Behind a robot's elbow gearbox lies a dry chamber where wires loop round a turning pipe, and it has to be closed against dust and spray. The chamber is a 158 mm bore in a flat, eight-sided casting face, 190 mm wide and 182 mm high with 52 mm corner bevels, covered by a rubber gasket. Through the centre comes the 35 mm pipe, which turns 200° each way at up to 400°/s and carries a V-ring whose lip, about 42 mm across, presses on the inside of this part; no other load acts on it.

With no load but a light seal lip, a flat plate is enough. I laser cut it from 3 mm S235, with no bends and no machining. The sheet's own surface is smooth enough for a V-ring, and steel wears less under it than aluminium.

The outline repeats the casting's eight sides 1 mm inside its edge, 188 × 180 mm, so small errors of the casting don't leave the plate standing out.

The central hole is 38 mm. It clears the pipe by 1.5 mm all round, and still leaves about 2 mm of plate inside the line where the lip runs.

Eight M4 screws sit on a 178 mm circle, which puts them 10 mm outside the chamber's edge. They are turned by 22.5° into the eight corners, where the gasket is widest. Black paint protects the plate; under the lip it may wear through to the steel.

CAD program (CadQuery, mm):

```python
"""J4 rear cover."""

import cadquery as cq

CLEARANCE = {3: 3.4, 4: 4.5, 5: 5.5, 6: 6.6, 8: 9, 10: 11, 12: 13.5, 16: 18}
GASKET = 0.8

GEARBOX_X = (76, 212)
PIPE_D = 35
J4_REAR_X = GEARBOX_X[0] - GASKET
J4_REAR_COVER = ((94, 39), (43, 90), (-43, 90), (-94, 39), (-94, -39), (-43, -90), (43, -90), (94, -39))
J4_REAR_SEAT = J4_REAR_X - 3

cover = (
    cq.Workplane("XY", origin=(0, 0, J4_REAR_SEAT))
    .polyline(J4_REAR_COVER)
    .close()
    .extrude(J4_REAR_X - J4_REAR_SEAT)
    .edges("|Z")
    .fillet(6)
    .faces(">Z")
    .workplane(origin=(0, 0, J4_REAR_X))
    .hole(PIPE_D + 3)
    .polarArray(178 / 2, 22.5, 360, 8)
    .hole(CLEARANCE[4])
)

result = cover
```
